The therapist frees a leg pad by swinging a small hand lever, which pushes back a spring-loaded bar. Design that lever.

From its pivot:
- The pivot is an 8 mm shoulder screw between two arms, 13.6 mm apart.
- The bar's pin stands 60 mm behind the pivot at rest. Two 3 mm links, 73.3 mm between eyes, run from it past the pivot to the lever, one on each face.
- The links turn on a 6 mm hardened pin, 12 mm long, that is pressed into the lever.
- A 60° swing must push the bar at least 9 mm. The spring gives 48 N at rest and 71 N at the end, and should hold the lever shut.
- A bought rubber grip fits an 18 x 6 mm flat, 78 mm deep, and starts 34 mm from the pivot.
- A hand may pull 100 N on the grip against the end stop.
- Indoors, often handled. 120 a year.

The grip asks for an 18 x 6 mm flat, so the whole lever is one outline cut from 6 mm S355 plate. With a link on each face it stays inside the 13.6 mm between the arms.

The link pin sits 14 mm beyond the pivot, 20° below the line to the bar. Swinging 60° then moves the bar 9.6 mm. At rest the spring's force passes 3.9 mm from the pivot on the closing side, so the lever stays shut by itself. At full swing the hand needs 71 × 13 / 77 = 12 N, friction aside.

The blade is 112 mm long and leans 8° from square. A 100 N pull at the middle of the grip gives about 20 MPa where the blade leaves the pivot's eye.

That eye has a 12 mm radius, the link pin's 9 mm. The pivot hole is reamed 0.03 mm over size to turn, the pin's hole 0.02 mm under to grip. Nickel plating stands up to hands and cleaning.

CAD program (CadQuery, mm):

```python
"""Clamp lever."""

import math
import cadquery as cq


def sin(angle):
    return math.sin(math.radians(angle))


def cos(angle):
    return math.cos(math.radians(angle))


LEVER_T = 6
LEVER_THROW = 14
LEVER_REST = 20
LEVER_LEAN = 8
BLADE = 18
BLADE_LONG = 112
TOGGLE_PIN = 6
PIVOT_PIN = 8
THROW_AT = (-LEVER_THROW * cos(LEVER_REST), -LEVER_THROW * sin(LEVER_REST))


def taper(a, ra, b, rb):
    """Two round ends and the tangents between them."""
    way = math.degrees(math.atan2(b[1] - a[1], b[0] - a[0]))
    lean = math.degrees(math.acos((ra - rb) / math.dist(a, b)))

    def rim(c, r, turn):
        return (c[0] + r * cos(way + turn), c[1] + r * sin(way + turn))

    return (
        cq.Workplane("XY")
        .moveTo(*rim(a, ra, -lean))
        .lineTo(*rim(b, rb, -lean))
        .threePointArc(rim(b, rb, 0), rim(b, rb, lean))
        .lineTo(*rim(a, ra, lean))
        .threePointArc(rim(a, ra, 180), rim(a, ra, -lean))
        .close()
    )


blade = (
    cq.Workplane("XY")
    .rect(BLADE, BLADE_LONG, centered=(True, False))
    .extrude(LEVER_T)
    .rotate((0, 0, 0), (0, 0, 1), LEVER_LEAN)
)

lever = (
    taper((0, 0), 12, THROW_AT, 9)
    .extrude(LEVER_T)
    .union(blade)
    .faces(">Z")
    .workplane(origin=(0, 0, 0))
    .pushPoints([(0, 0)])
    .hole(PIVOT_PIN + 0.03)
    .pushPoints([THROW_AT])
    .hole(TOGGLE_PIN - 0.02)
)

result = lever
```
